Cover the driver board at the outer end of an exoskeleton's joint drive. It gets knocked on door frames, and the board is live at up to 57 V.

Datum: drive axis on the board's outer face; z outward.
- Board: an 80 mm disc with a tab 34 wide that reaches x = 68. Plugs are pushed on to the tab from the inner side.
- Leave 4.5 mm for parts on the outer face, within a 66 mm circle. On the tab, leave the middle 28 mm free for tracks, and 2.5 mm over the connector pins from x = 51 to 66.
- Motor housing under the board: four M2.5 threads at radius 37.5, the first at 45°; the screws pass through the board.
- A second cover on the tab's inner side takes two 3.5 mm tapping screws from outside at x = 52, y = ±23.

Height adds to the wearer's width, so keep it low. Forty a year.

Knocks and live parts call for metal with a closed top. I mill the cover from 6061 plate; forty a year do not pay for a die.

The round part is 80 mm across and 6.4 high. A 68 mm pocket, 4.8 deep, clears the board's parts under a 1.6 mm roof, and the ring around it clamps the board's edge. Four notches sink the screw heads, which would otherwise stand proud.

Over the tab the cover grows a hood, 4.4 high and 38 wide. It is 1 mm hollow over the tracks and 2.9 mm over the pins. The hollow is 28 mm wide on a 34 mm tab, so 3 mm ledges bear on both edges and back the board when a plug is pushed on. The hood ends 2 mm past the tab, which shields its edge. Two ears carry 4 mm holes for the tapping screws, outside the board. From y = ±19 outward they are 3.4 high, 1 mm lower than the hood. At the hood's height these screws' 2.9 mm heads would reach 7.3 mm above the board and stand 0.9 mm proud of the round part, where door frames catch them; on the lower ears they end at 6.3 mm, just below its top.

The model, in build123d:

```python
"""Motor cover. Its hood backs the board's tab against plugs and knocks, and covers the live pins.
The drive's axis is z, outward; the board's outer face lies at z = 65.6."""

import math
from build123d import *

CLEAR = {2.5: 2.9, 3: 3.4, 4: 4.5, 5: 5.5, 6: 6.6, 8: 9}
TAPPING_HOLES = (2.7, 4)  # 3.5 screw in nylon: core, clearance
MOTOR_D = 80
STACK_D = 70
BOARD_Z, BOARD_T, COVER_TOP, COVER_SCREWS, COVER_NOTCH = 64, 1.6, 72, (37.5, 4, 45), (5.4, 2.6)
TAB_END, TAB_W, TAB_RELIEF = 68, 34, 1
HOOD_TOP, HOOD_ROOM, HOOD_PINS = 70, (66.5, 28), (16, 2.9)  # the cover's hood on the tab: its room's end and width; length and depth over the pins
TAB_WALL = 1.5
TAB_PLAY = 0.5
TAB_SCREW_AT = (52, 23)
TAB_EAR = 8
EAR_TOP = 69  # lower than the hood, so that the tapping screws' 2.9 high heads end below COVER_TOP
DOWN = (Align.CENTER, Align.CENTER, Align.MAX)
SIDES = (1, -1)


def polar(radius, angle):
    return radius * math.cos(math.radians(angle)), radius * math.sin(math.radians(angle))


def circle_of(pattern, z=0):
    radius, count, first = pattern
    return [(*polar(radius, first + 360 * k / count), z) for k in range(count)]


def facing(way, *points):
    """Places on a face whose outward normal is way."""
    return Locations(*[Plane(p, z_dir=way).location for p in points])


def bore(d, depth, lead=0):
    Cylinder(d / 2, depth, align=DOWN, mode=Mode.SUBTRACT)
    if lead:
        Cone(d / 2, d / 2 + lead, lead, align=DOWN, mode=Mode.SUBTRACT)


def corners(profile):
    """The points of a turned profile; a third number chamfers that corner."""
    points = []
    for k, (r, z, *size) in enumerate(profile):
        here = Vector(r, z)
        ends = [here + (Vector(*profile[j % len(profile)][:2]) - here).normalized() * size[0] for j in (k - 1, k + 1)] if size else [here]
        points += [(round(p.X, 4), round(p.Y, 4)) for p in ends]
    return points


def half_section(profile):
    with BuildSketch(Plane.XZ) as sketch:
        with BuildLine():
            Polyline(*corners(profile), close=True)
        make_face()
    return sketch.sketch


COVER_LOW = BOARD_Z + BOARD_T
COVER_RIM, COVER_ROOM = 1.5, (STACK_D - 2, COVER_TOP - 1.6)
MOTOR_COVER = [(0, COVER_LOW), (MOTOR_D / 2, COVER_LOW), (MOTOR_D / 2, COVER_TOP, COVER_RIM), (0, COVER_TOP)]
TAB_SCREWS = [(TAB_SCREW_AT[0], side * TAB_SCREW_AT[1]) for side in SIDES]
EAR_CORNER = 3.2


def tab_outline(grow, z=0, side=-TAB_W / 2):
    with BuildSketch(Plane.XY.offset(z)) as sketch:
        with Locations((0, side - grow)):
            RectangleRounded(TAB_END + grow, TAB_W / 2 - side + 2 * grow, 3 + grow, align=Align.MIN)
    return sketch.sketch


def hood_outline(z):
    """Of the hood and of the tab's cover, with the ears of their two screws."""
    half = TAB_W / 2 + TAB_PLAY + TAB_WALL
    with BuildSketch() as sketch:
        Circle(MOTOR_D / 2)
        add(tab_outline(TAB_PLAY + TAB_WALL))
        with Locations((TAB_SCREW_AT[0], 0)):
            SlotCenterToCenter(2 * TAB_SCREW_AT[1], TAB_EAR, rotation=90)
        roots = (math.sqrt(MOTOR_D ** 2 / 4 - half ** 2), TAB_SCREW_AT[0] - TAB_EAR / 2, TAB_SCREW_AT[0] + TAB_EAR / 2)
        fillet([sketch.vertices().sort_by_distance((x, side * half))[0] for x in roots for side in SIDES], EAR_CORNER)
    return Pos(0, 0, z) * sketch.sketch


end, width = HOOD_ROOM
with BuildPart() as cover:
    revolve(half_section(MOTOR_COVER), Axis.Z)
    extrude(hood_outline(COVER_LOW), amount=HOOD_TOP - COVER_LOW)
    with BuildSketch(Plane.XY.offset(EAR_TOP)):  # lowers the ears, beside the hood
        with Locations((TAB_SCREW_AT[0], 0)):
            Rectangle(2 * TAB_EAR, MOTOR_D)
        add(tab_outline(TAB_PLAY + TAB_WALL), mode=Mode.SUBTRACT)
    extrude(amount=HOOD_TOP - EAR_TOP, mode=Mode.SUBTRACT)
    with facing((0, 0, -1), (0, 0, COVER_LOW)):
        bore(COVER_ROOM[0], COVER_ROOM[1] - COVER_LOW)
    for length, depth in ((end, TAB_RELIEF), HOOD_PINS):
        with BuildSketch(Plane.XY.offset(COVER_LOW)):
            with Locations((end - length / 2, 0)):
                RectangleRounded(length, width, 3.2)
        extrude(amount=depth, mode=Mode.SUBTRACT)
    with BuildSketch(Plane.XY.offset(COVER_TOP)):
        with PolarLocations(COVER_SCREWS[0] + 3, *COVER_SCREWS[1:]):
            SlotCenterToCenter(6, COVER_NOTCH[0])
    extrude(amount=-COVER_NOTCH[1], mode=Mode.SUBTRACT)
    with Locations(*circle_of(COVER_SCREWS, COVER_TOP)):
        bore(CLEAR[2.5], COVER_TOP - COVER_LOW)
    with Locations(*[(x, y, EAR_TOP) for x, y in TAB_SCREWS]):
        bore(TAPPING_HOLES[1], EAR_TOP - COVER_LOW)

result = cover.part
```
